Two rod aerials stand on a robot's plastic roof, which is 3 mm thick, and this part backs the roof from inside so that a knock doesn't crack it. The aerials' M16 studs are 274 mm apart and reach 16 mm down from the roof's outer face. Each takes a nut 8 mm high and 24 mm across flats. A push of 50 N at an aerial's tip, 280 mm above the roof, is the worst load.

Other parts begin 32 mm behind the line of the studs. The space is dry. The yearly need is 120.

The push makes 50 × 0.28 = 14 N m at the roof. A bare nut would press on plastic only 12 mm from the stud's axis, with about 1,170 N. A plate 52 mm wide moves that edge out to 26 mm and halves the force to 540 N. It also stays 6 mm clear of the parts behind.

One bar 360 mm long carries both studs, so a knock on one aerial is spread along the roof. The stud sets the thickness: 16 mm less 3 of roof and 8 of nut leaves 5 mm. I use 3 mm sheet, and the nut keeps its full thread.

It is a flat blank in 5052-H32, laser cut with 16.5 mm holes and 10 mm corner radii. It has no bends and, indoors, no coating.

The part in FreeCAD (millimetres):

```python
"""Antenna bar."""

import FreeCAD as App
import Part
from FreeCAD import Vector

ANTENNA_X = 137
ANTENNA_BAR = (360, 52, 3)
UP = Vector(0, 0, 1)


def holes(shape, spots, way, d, depth):
    return shape.cut([Part.makeCylinder(d / 2, depth, Vector(*spot), way) for spot in spots])


length, width, thickness = ANTENNA_BAR
bar = Part.makeBox(length, width, thickness, Vector(-length / 2, -width / 2, 0))
corners = [
    e
    for e in bar.Edges
    if e.BoundBox.ZLength > thickness / 2
]
bar = bar.makeFillet(10, corners)
bar = holes(bar, [(-ANTENNA_X, 0, 0), (ANTENNA_X, 0, 0)], UP, 16.5, thickness)

result = bar.Solids[0]
Part.show(result)
```
